A robot picks sheet blanks with four suction cups, and we need the piece that holds the cups out from its tool flange. 300 a year.

The datum is the flange's axis. The flange is 63 mm across, with four M6 threads on a 50 mm circle at 45°, and a reamed hole at x 25 for a 6 mm dowel, which is pressed into this piece. A centring ring, pressed into this piece, needs a 24 mm hole.

The cups hang on M5 screws in an 80 mm square, centred at x 276. A vacuum manifold, 44 × 26 mm, is screwed on from below at x 170 by two M4, 28 mm apart in x. The vacuum hose arrives from above, ends in an M10 fitting, and should join near the axis, but clear of a reducer, 80 mm across, that sits above the flange; a second M10 fitting leads on from below.

The cups pull 83 N at most. Low weight counts, as the robot swings this quickly.

All the interfaces lie in two parallel planes, so a flat plate serves, laser-cut from 6061-T6 for low weight.

Full suction bends it by 83 N × 276 mm = 23 N m. An arm 72 mm wide and 10 mm thick sees about 20 MPa and dips 1 to 1.5 mm; a 2 kg blank dips it by well under 1 mm. The cups are soft enough for that.

The arm widens to a 114 mm square head, which leaves 17 mm outside each cup's screw. A 56 mm hole in the head takes out weight where it swings fastest. Behind the axis the plate ends at 42 mm, past the flange.

One M10 thread at x 48, y 24 goes right through, 54 mm from the axis and so clear of the reducer. The two fittings screw in from either side, so the plate itself passes the vacuum. Ring and dowel holes are reamed.

The model, in CadQuery:

```python
"""Gripper plate."""

import cadquery as cq

CLEAR = {3: 3.4, 4: 4.5, 5: 5.5, 6: 6.6, 8: 9, 10: 11, 12: 13.5, 16: 18}

GRIPPER_T, GRIPPER_ARM_W, GRIPPER_TAIL, GRIPPER_HEAD_W, GRIPPER_X, GRIPPER_EYE_D = 10, 72, 42, 114, 276, 56
RING_D = 24
CUP_PITCH = 80

arm, head = GRIPPER_ARM_W / 2, GRIPPER_HEAD_W / 2
edge = [(-GRIPPER_TAIL, -arm), (GRIPPER_X - head - 14, -arm), (GRIPPER_X - head, -head), (GRIPPER_X + head, -head)]

plate = (
    cq.Workplane("XY")
    .polyline(edge + [(x, -y) for x, y in edge[::-1]])
    .close()
    .extrude(GRIPPER_T)
    .edges("|Z")
    .fillet(6)
)

# flange screws, dowel and ring
plate = (
    plate.faces(">Z")
    .workplane(origin=(0, 0, GRIPPER_T))
    .polarArray(25, 45, 360, 4)
    .hole(CLEAR[6])
    .pushPoints([(25, 0)])
    .hole(6)
    .pushPoints([(0, 0)])
    .hole(RING_D)
)

# manifold threads and elbow thread
plate = (
    plate.faces(">Z")
    .workplane(origin=(0, 0, GRIPPER_T))
    .pushPoints([(170 - 14, 0), (170 + 14, 0)])
    .hole(4)
    .pushPoints([(48, 24)])   # the vacuum passes through the plate here, close to the flange's axis
    .hole(10)
)

# eye and cup holes
plate = (
    plate.faces(">Z")
    .workplane(origin=(GRIPPER_X, 0, GRIPPER_T))
    .pushPoints([(0, 0)])
    .hole(GRIPPER_EYE_D)
    .rarray(CUP_PITCH, CUP_PITCH, 2, 2)
    .hole(CLEAR[5])
)

result = plate
```
